Each carriage of a bottle gripper hangs from two cross bars that run on rails. On either side we want a cover that ties the bars' ends together and keeps splashes and fingers away from the rail blocks.

Datum: the middle of the carriage's side, at the height of the bars' middle. The bars' end faces are 12.7 mm high and lie in one plane. Each has an M4 thread in its centre, at −162.5 and +99 along the carriage. The fixed frame's underside is 22.35 above the datum, and the carriage slides along it. The rail blocks stand on the bars, just inside their ends, and reach 18.35 above the datum; the first runs out to −182 along the carriage. The next carriage leaves room for 352 mm of length, centred on the datum. Don't stand out more than 4 mm from the bars' ends, and put nothing below their undersides, where hoses pass.

The load is only handling. With eight on a gripper, that makes 1,600 a year.

A flat strip is enough, as it only covers and ties. It is laser-cut from 3.04 mm aluminium 5052-H32. No bend is needed.

It is 348 mm long, so it covers nearly the whole carriage and still leaves 4 mm of the room between neighbours. The height is 26 mm. Its lower edge is flush with the bars' undersides, and the rest stands up in front of the rail blocks. It ends 2.7 mm below the fixed frame, so it can't rub.

The blocks set that height. They reach to 4 mm below the frame, so the strip covers them with 1.3 mm to spare. A strip of 22 mm would leave their upper 2.7 mm bare, behind a gap of 6.7 mm that lets a fingertip in.

One place stays open to fingers: the first block runs 8 mm past the strip's end. To cover it, the strip would have to run on to −182 at that end, which makes it 356 mm long. That is 6 mm beyond the room given, though the block itself already reaches as far. No strip within that room covers the whole block, so the lead engineer must ask the buyer for those 6 mm before it is made. The model below keeps to the room.

The two 4.5 mm holes therefore sit off the strip's middle, 6.35 mm above the lower edge. They are also uneven along its length, 11.5 mm from one end and 75 from the other, as the bars are. One shape serves both sides of the carriage, because it can be turned over.

CAD program (FreeCAD, mm):

```python
"""Side strip, drawn lying flat: x runs along the carriage and y up its side. The origin is the middle of one face, 6.65 mm above the brief's datum."""

import FreeCAD as App
import Part
from FreeCAD import Vector

CLEARANCE = {3: 3.4, 4: 4.5, 5: 5.5, 6: 6.6, 8: 9, 10: 11, 12: 13.5, 16: 17.5, 24: 26}


def plate(size, t, corner, holes, d):
    length, width = size
    piece = Part.makeBox(length, width, t, Vector(-length / 2, -width / 2, 0))
    uprights = [e for e in piece.Edges if e.BoundBox.ZLength > t / 2]
    piece = piece.makeFillet(corner, uprights)
    return piece.cut([Part.makeCylinder(d / 2, t, at) for at in holes])


BAR_T = 12.7
BARS_Y = (-162.5, 99)
STRIP, STRIP_T = (348, 26), 3.04  # high enough to cover the rail blocks, and 2.7 clear of the frame
STRIP_BOLTS = [Vector(y, (BAR_T - STRIP[1]) / 2, 0) for y in BARS_Y]

result = plate(STRIP, STRIP_T, 2, STRIP_BOLTS, CLEARANCE[4])
Part.show(result)
```
